- Carries a 40 g camera and a sensor board, and is the rotor of the gimbal's pitch motor.
- Datum: pitch axis, z = 0 at the end of the fixed hub, z into the motor; x up, y backward.
- Hollow shaft Ø6, flange Ø7 against z −1.4.
- Steel magnet ring Ø20.04, z 0.3 to 3.3. Stator Ø17, coil ends to z −0.6. Fixed housing from z 3.6.
- Fixed stop lug: radius 5.15 to 5.87, tip z −1.2, its middle at 250° from x towards y, its ends rounded to radius 0.75 from centres 12° apart at radius 5.55; travel −115° to +150°.
- Camera: M1.4 threads at x ±10.3, y ±6.5, face at z −1.4, hollow between them.
- Sensor board: Ø22.8, near face z −3.9, three M1.4 screws on Ø19.6 at 10°, 170° and 270°. A socket 8.6 x 2.8 on that face, its middle at radius 7.9 and 225°, reaches z −2.15.
- Loads: 30 N at z −9.9; 0.4 N·m at the stop.
- 1,000 a year.

Between the coils and the camera's face there is only 0.8 mm, so cup and camera plate have to be one piece. It is milled from 6061-T6, the cup first.

The skirt is Ø21.7 over a bore of 20.1, and a step in it locates the magnet ring. A groove 0.2 deep gives the coil ends their running gap and leaves 0.6 mm of floor. Where more is cut away, the back is built up inside the camera's hollow: a boss of Ø14.4 behind the stop groove, and one of Ø10.4 that makes 1.0 mm of floor for riveting the shaft.

The plate is Ø22.8, and four ears of radius 1.4 reach out to the camera's threads. Three posts, 2.5 high, hold the board off the plate. They stand behind the magnet ring's step, so their drilled holes can run on into the plate without meeting the coils' room.

The model, in CadQuery:

```python
"""Pitch rotor."""

import math
import cadquery as cq

ROLL_SLOPE = 20
PITCH_RANGE = (-110, 145)
OVERRUN = 5  # degrees from the end of a range to its stop
EDGE, TAPER = 0.3, 0.2  # the lead-in at the rim; how far the magnet ring's step stays short of the magnets' inner face
CORNER = 1.6
SCREW_D = 1.4
TAP_DRILL = 1.1
SCREW_CLEAR = 1.6
BEARING_D = 6
PROUD = 1  # the first bearing stands out of the hub, which widens the span
FLANGE_T, FLARE = 0.4, 0.5  # the shaft is riveted: the cup's floor lies between its flange and its flare
FLOOR_TOP, FLOOR, PITCH_FLOOR = -PROUD - FLANGE_T, 1.2, 1
FLOOR_BACK = FLOOR_TOP - FLOOR
STACK_AT = 0.3
FLUX_T, MAGNET_T, AIR_GAP = 0.8, 0.5, 0.25


class Motor:
    def __init__(self, bore, hub, groove_w, under_coils, coil_groove):
        self.bore, self.hub, self.groove_w = bore, hub, groove_w
        self.under_coils, self.coil_groove = under_coils, coil_groove


SMALL_SIZE = Motor(bore=20.1, hub=11.8, groove_w=1.5, under_coils=-0.6, coil_groove=0.2)  # roll and pitch
END_GAP, RIDGE_ID = 0.2, 10.3  # a ridge in the cup, under the hub's wall; the stop groove cuts through it
LUG_AT = 270
LUG_ANGLE = 12
polar = lambda radius, degrees: (radius * math.cos(math.radians(degrees)), radius * math.sin(math.radians(degrees)))
PITCH_HUB_END = -9.9
PITCH_D = 21.7
PITCH_RIM = -13
PAYLOAD_D, PAYLOAD_BACK, PAYLOAD_FACE, PAYLOAD_BLEND = 22.8, -0.6, -1.4, 0.5
PAYLOAD_BOSSES = [(14.4, FLOOR_TOP - 0.65), (10.4, FLOOR_TOP - PITCH_FLOOR)]  # diameter and face: behind the stop groove, and round the shaft
CAMERA_EARS, CAMERA_EAR_R = [(i * 10.3, j * 6.5) for i in (1, -1) for j in (1, -1)], 1.4  # M1.4 screws pass through them into the camera's housing
POST_PCD, POST_ANGLES, POST_D, POST_END = 19.6, (10, 170, 270), 2.4, -3.9
POSTS = [polar(POST_PCD / 2, angle) for angle in POST_ANGLES]
POST_THREAD, POST_DRILL = 2.3, 2.8


def level(z):
    """A horizontal workplane at height z."""
    return cq.Workplane("XY", origin=(0, 0, z))


def turned(*points):
    """A solid of revolution about z, from (radius, z) points."""
    return cq.Workplane("XZ").polyline(points).close().revolve(360, (0, 0), (0, 1))


def blind_thread(thread, drilled):
    """An M1.4 hole, upward from z = 0, with the drill's point."""
    point = TAP_DRILL / 2 / math.tan(math.radians(70))
    return turned((0, 0), (SCREW_D / 2, 0), (SCREW_D / 2, thread), (TAP_DRILL / 2, thread), (TAP_DRILL / 2, drilled), (0, drilled + point))


def ridge_od(motor):
    return motor.hub + 0.1


def groove_r(motor):
    return (RIDGE_ID + ridge_od(motor)) / 4


def stop_groove(motor, start, end):
    """The stop groove, with round ends, from the cup's floor up to z = 0."""
    r, half, middle = groove_r(motor), motor.groove_w / 2, (start + end) / 2

    def tip(angle, way):
        (x, y), (dx, dy) = polar(r, angle), polar(half, angle + way)
        return x + dx, y + dy

    return (
        level(FLOOR_TOP)
        .moveTo(*polar(r + half, start))
        .threePointArc(polar(r + half, middle), polar(r + half, end))
        .threePointArc(tip(end, 90), polar(r - half, end))
        .threePointArc(polar(r - half, middle), polar(r - half, start))
        .threePointArc(tip(start, -90), polar(r + half, start))
        .close()
        .extrude(-FLOOR_TOP)
    )


def groove_ends(span, lug=LUG_AT):
    """Angles between which the stop groove's middle runs."""
    return lug - span[1] - OVERRUN - LUG_ANGLE / 2, lug - span[0] + OVERRUN + LUG_ANGLE / 2


def step_id(motor):
    """The step that carries the flux ring and the magnets."""
    return motor.bore - 2 * (FLUX_T + MAGNET_T - TAPER)


def cup_room(motor, rim, groove, floor=FLOOR):
    """The inside of a rotor cup: the shaft's seat with its countersink, the ridge with the stop groove, the coils' groove, and the flux ring's seat."""
    r, seat, back, ridge, step = motor.bore / 2, BEARING_D / 2, FLOOR_TOP - floor, ridge_od(motor) / 2, step_id(motor) / 2
    coils, coil_floor = stator_radius(motor), motor.under_coils - motor.coil_groove
    room = turned(
        (0, back), (seat + FLARE, back), (seat, back + FLARE), (seat, FLOOR_TOP), (RIDGE_ID / 2, FLOOR_TOP), (RIDGE_ID / 2, -END_GAP), (ridge, -END_GAP),
        (ridge, coil_floor), (coils, coil_floor), (coils, motor.under_coils),
        (step, motor.under_coils), (step, STACK_AT), (r, STACK_AT), (r, rim - EDGE), (r + EDGE, rim), (0, rim),
    )
    return room.union(stop_groove(motor, *groove))


def payload_plate():
    """The payload's round plate with the camera's ears, blended where they meet."""
    thickness = PAYLOAD_BACK - PAYLOAD_FACE
    ears = level(PAYLOAD_FACE).pushPoints(CAMERA_EARS).circle(CAMERA_EAR_R).extrude(thickness)
    return (
        level(PAYLOAD_FACE)
        .circle(PAYLOAD_D / 2)
        .extrude(thickness)
        .union(ears)
        .edges("|Z")
        .filter(lambda e: abs(e.Center().y) > 1 and abs(math.hypot(e.Center().x, e.Center().y) - PAYLOAD_D / 2) < 0.01)
        .fillet(CORNER)
    )


def stator_radius(motor):
    return motor.bore / 2 - FLUX_T - MAGNET_T - AIR_GAP


rim = PITCH_HUB_END - PITCH_RIM
rotor = (
    level(PAYLOAD_BACK)
    .circle(PITCH_D / 2)
    .extrude(rim - PAYLOAD_BACK)
    .union(payload_plate())
    .edges("%CIRCLE")
    .filter(lambda e: abs(e.Center().z - PAYLOAD_BACK) < 0.01 and abs(e.radius() - PITCH_D / 2) < 0.01)
    .fillet(PAYLOAD_BLEND)
)
for d, face in PAYLOAD_BOSSES:
    rotor = rotor.union(level(PAYLOAD_FACE).circle(d / 2).extrude(face - PAYLOAD_FACE))
rotor = rotor.union(level(PAYLOAD_FACE).pushPoints(POSTS).circle(POST_D / 2).extrude(POST_END - PAYLOAD_FACE))
rotor = rotor.cut(cup_room(SMALL_SIZE, rim, groove_ends(PITCH_RANGE, LUG_AT - ROLL_SLOPE), PITCH_FLOOR))
for x, y in POSTS:
    rotor = rotor.cut(blind_thread(POST_THREAD, POST_DRILL).translate((x, y, POST_END)))
rotor = rotor.cut(cq.Workplane("XY").pushPoints(CAMERA_EARS).circle(SCREW_CLEAR / 2).extrude(FLOOR_BACK))

result = rotor
```
